The strap that ties a battery to a quadcopter needs something to tighten against. One end of the 20 mm wide, 1 mm thick webbing is sewn in an eye round one side of this part; the free end, 2.3 mm thick with its fastening tape, is threaded through, turned back round the opposite side and closed on itself. Flight puts 17 N on it and a pilot's hard tightening perhaps 100 N in all, outdoors, and 500 are wanted a year.

Two parallel bars joined at their ends are all the strap needs, so this is a rectangular ring bent from one length of 2.3 mm wire. The opening is 23.3 mm wide, which leaves the 20 mm webbing about 1.6 mm a side, and 10.6 mm deep, which takes the sewn eye and the thicker free end together.

The ring isn't welded. Its ends meet with a 0.4 mm gap in the middle of one bar, and that bar goes in the sewn eye, where the webbing covers the ends and nothing can snag.

With one bar open, the sides take the bending. Half of 100 N acts 7.8 mm from each side: 50 × 7.8 / 1.19 mm³ = 330 MPa. Mild steel would stay bent, so I use spring steel. In flight the figure is 56 MPa. Nickel plating keeps rust off, and the part is baked after plating because hard steel can turn brittle from it.

The model, in FreeCAD:

```python
"""Strap buckle. A ring of wire; its butt lies inside the strap's sewn loop."""

import math
import FreeCAD as App
import Part
from FreeCAD import Vector

PLATE_T = 3
ARM_T = 6
BUTTON_H = 1.65  # the craft stands on the ISO 7380 heads under its bottom plate
SHORT_POST = 20
Z_BOTTOM = BUTTON_H
Z_ARM = Z_BOTTOM + PLATE_T
Z_MOTOR = Z_ARM + ARM_T
Z_DECK = Z_MOTOR + PLATE_T
Z_TOP = Z_DECK + SHORT_POST
BOND = 0.02
STRAP_W = 20
STRAP_T = 1
BUCKLE_WIRE = 2.3
Z_STRAP = Z_TOP - STRAP_T / 2
Z_LAP = Z_STRAP - STRAP_T - BOND
SEWN_R = (BUCKLE_WIRE + STRAP_T) / 2
SEWN_FOLD, FREE_FOLD = (-25, Z_LAP + SEWN_R), (-35, 42)
BUCKLE_SPAN = math.dist(SEWN_FOLD, FREE_FOLD)
BUCKLE_W, BUCKLE_BEND, BUCKLE_GAP = STRAP_W + 2 * BUCKLE_WIRE + 1, 3.5, 0.4

x, y = BUCKLE_W / 2, BUCKLE_SPAN / 2
bend_x, bend_y = x - BUCKLE_BEND, y - BUCKLE_BEND

start = Vector(BUCKLE_GAP / 2, -y, 0)
end = Vector(-BUCKLE_GAP / 2, -y, 0)
edges = []
last = start
for cx, cy, angle in ((bend_x, -bend_y, -90), (bend_x, bend_y, 0), (-bend_x, bend_y, 90), (-bend_x, -bend_y, 180)):
    a, b, c = [
        Vector(cx + BUCKLE_BEND * math.cos(math.radians(t)), cy + BUCKLE_BEND * math.sin(math.radians(t)), 0)
        for t in (angle, angle + 45, angle + 90)
    ]
    edges += [Part.LineSegment(last, a).toShape(), Part.Arc(a, b, c).toShape()]
    last = c
edges.append(Part.LineSegment(last, end).toShape())
way = Part.Wire(edges)

profile = Part.Wire([Part.makeCircle(BUCKLE_WIRE / 2, start, Vector(1, 0, 0))])
buckle = way.makePipeShell([profile], True, False)

result = buckle
Part.show(result)
```
